- Turns air pressure into thrust in a 19.05 mm bore, both ways, at up to 8.3 bar.
- Carries two U-cups, 1/2 × 3/4 × 1/8 in, lips facing apart, and a split magnet ring, 18.5 × 15 × 4 mm, for outside switches.
- Rod, from its shoulder as datum: 6.32 mm across in front; behind, a #10-32 stud 10 mm long, then a tail that is riveted over to 6 mm across and 1 mm high.
- The end bumpers in the cylinder are 97.1 mm apart and the stroke is 76.2 mm. At least 1 mm must stay free at each end, so the length may reach 18.9 mm.
- Worst pull between rod and piston: 1.1 kN, if the outer stops are set wrongly.
- 1,200 a year, in filtered air.

Three rings and a rod joint have to share less than 18.9 mm of length. The piston is 17.5 mm long. The magnet sits in the middle and a seal groove on each side, with 1.5 mm lands at the ends.

It is turned from 6061-T6. The outside, grooves and rod seat are cut in one chucking, so they run true to each other. At 18.85 mm it clears the bore by 0.1 mm all round, and the seals do the sealing. Their grooves are 3.6 mm wide for cups 3.2 mm high.

The rod enters a 6.35 mm pilot, 5 mm deep, which centres it and gives its shoulder a seat. Behind that, 10 mm of thread takes the stud. This hole joins the two air chambers, so the stud is set in permanent thread locker, which seals it. A pocket 8 mm across and 2.5 mm deep in the rear face hides the riveted tail, so only the flat face can meet a bumper.

The model, in CadQuery:

```python
"""Piston. Origin: the rear face."""

import cadquery as cq

INCH = 25.4
BORE = 3 / 4 * INCH
EDGE = 0.3  # broken edges
LEAD = 0.5  # lead-in chamfers
UNF_10_D = 0.19 * INCH  # #10-32 UNF
PISTON_D, PISTON_L, PISTON_LAND = BORE - 0.2, 17.5, 1.5
CUP_BORE = INCH / 2
CUP_GROOVE_W = 3.6
MAGNET_BORE = 15
MAGNET_W = 4
MAGNET_GROOVE_W = MAGNET_W + 0.2
PISTON_PILOT_L = 5
ROD_SIZE = INCH / 4
STAKE_ROOM_D, STAKE_ROOM_DEPTH = 8, 2.5


def groove(d, z, width):
    """The ring that cuts an outside groove down to diameter d, from z upward."""
    return cq.Workplane("XY", origin=(0, 0, z)).circle(BORE).circle(d / 2).extrude(width)


PISTON_GROOVES = [(CUP_BORE, PISTON_LAND, CUP_GROOVE_W),
                  (MAGNET_BORE, (PISTON_L - MAGNET_GROOVE_W) / 2, MAGNET_GROOVE_W),
                  (CUP_BORE, PISTON_L - PISTON_LAND - CUP_GROOVE_W, CUP_GROOVE_W)]

piston = cq.Workplane("XY").circle(PISTON_D / 2).extrude(PISTON_L).edges("%CIRCLE").chamfer(LEAD)
for d, z, width in PISTON_GROOVES:
    piston = piston.cut(groove(d, z, width))

result = (
    piston
    .faces(">Z").workplane().hole(UNF_10_D)
    .faces(">Z").workplane().cskHole(ROD_SIZE, ROD_SIZE + 2 * EDGE, 90, PISTON_PILOT_L)
    .faces("<Z").workplane().hole(STAKE_ROOM_D, STAKE_ROOM_DEPTH)
)
```
